On each flank of a tracked robot's hull the body bulges out, and the top of that bulge needs a firm seat for the lid's gasket. Design that seat.

Datum: the robot's centre, and the top of the hull sides.
- The hull side's outer face is 110 from the centre line.
- The bulge's skin, 3 mm aluminium sheet, has its inner face at 163 for 134 each way along the hull. It then slopes in to meet the hull side at 188.
- The gasket is 16 wide, its outer edge flush with the skin's outside. It lies level with the hull's top and is squeezed from 6 to 4 mm.
- Four lid screws, M5 with a 6 mm shoulder that must land on this seat, stand at (±100, 157) and (±152, 137).
- A board tray 298 wide and 260 long is lowered between the two flanks.

It sees rain and mud. We need 200 a year.

The tray and the gasket pull against each other. The tray's edge passes 149 from the centre line and the skin starts at 163, so a rim 12 wide puts its inner edge at 151 and leaves 2 mm. With the skin's own 3 mm, the gasket gets 15 of its 16 mm supported.

I mill it from 8 mm 6061 plate as one open C that follows the bulge, about 13 wide on the slopes. It can be welded to the hull side and the skin, which leaves no open joint under the gasket. The two pointed tips are cut off at 187, where the weld fills them.

Four M5 holes are tapped right through. Eight millimetres gives ten turns of thread, and its flat top is the stop for the screws' shoulders.

CAD program (CadQuery, mm):

```python
"""Body rim. x runs along the hull and y across it, from the robot's centre; z = 0 is the ground, so the top of the hull sides lies at z = 396."""

import cadquery as cq

HULL_OUT = 110
HULL_TOP = 396
TAIL = 305
SKIN, SKIN_BEND = 3, 4
BODY_IN = 163
BODY_FLAT = 134
BODY_FACET = 188
BODY_LINE = [(TAIL - 2, HULL_OUT), (BODY_FACET, HULL_OUT), (BODY_FLAT, BODY_IN), (-BODY_FLAT, BODY_IN), (-BODY_FACET, HULL_OUT), (2 - TAIL, HULL_OUT)]
RIM_W, RIM_T = 12, 8
LID_SPOTS = [(-152, 137), (152, 137), (-100, BODY_IN - RIM_W / 2), (100, BODY_IN - RIM_W / 2)]
LID_SCREW_D = 5


def bulge():
    """The room between a hull side and a body side, less the two tips that the welds fill."""
    base = cq.Workplane("XY", origin=(0, 0, HULL_TOP - RIM_T))
    room = (
        base.polyline(BODY_LINE + [(0, 0)]).close().extrude(RIM_T)
        .edges("|Z and >Y").fillet(SKIN_BEND)
        .edges("|Z").filter(lambda e: abs(abs(e.Center().x) - BODY_FACET) < 0.01).fillet(SKIN + SKIN_BEND)
    )
    between = (
        base.center(0, (HULL_OUT + BODY_IN) / 2)
        .rect(2 * (BODY_FACET - 1), BODY_IN - HULL_OUT)
        .extrude(RIM_T)
    )
    return room.intersect(between)


def lid_opening(inset):
    """The part of the lid's outline, set inwards, that lies in the bulge."""
    flank, top = HULL_OUT + SKIN - inset, BODY_IN + SKIN - inset
    facet, flat = BODY_FACET + 1 - inset / 2, BODY_FLAT + 1 - inset / 2
    return (
        cq.Workplane("XY", origin=(0, 0, HULL_TOP - RIM_T))
        .polyline([(facet, flank), (flat, top), (-flat, top), (-facet, flank)]).close()
        .extrude(RIM_T)
        .edges("|Z and >Y").fillet(6)
    )


result = (
    bulge()
    .cut(lid_opening(SKIN + RIM_W))
    .faces(">Z").workplane(origin=(0, 0, HULL_TOP))
    .pushPoints(LID_SPOTS)
    .hole(LID_SCREW_D)
)
```
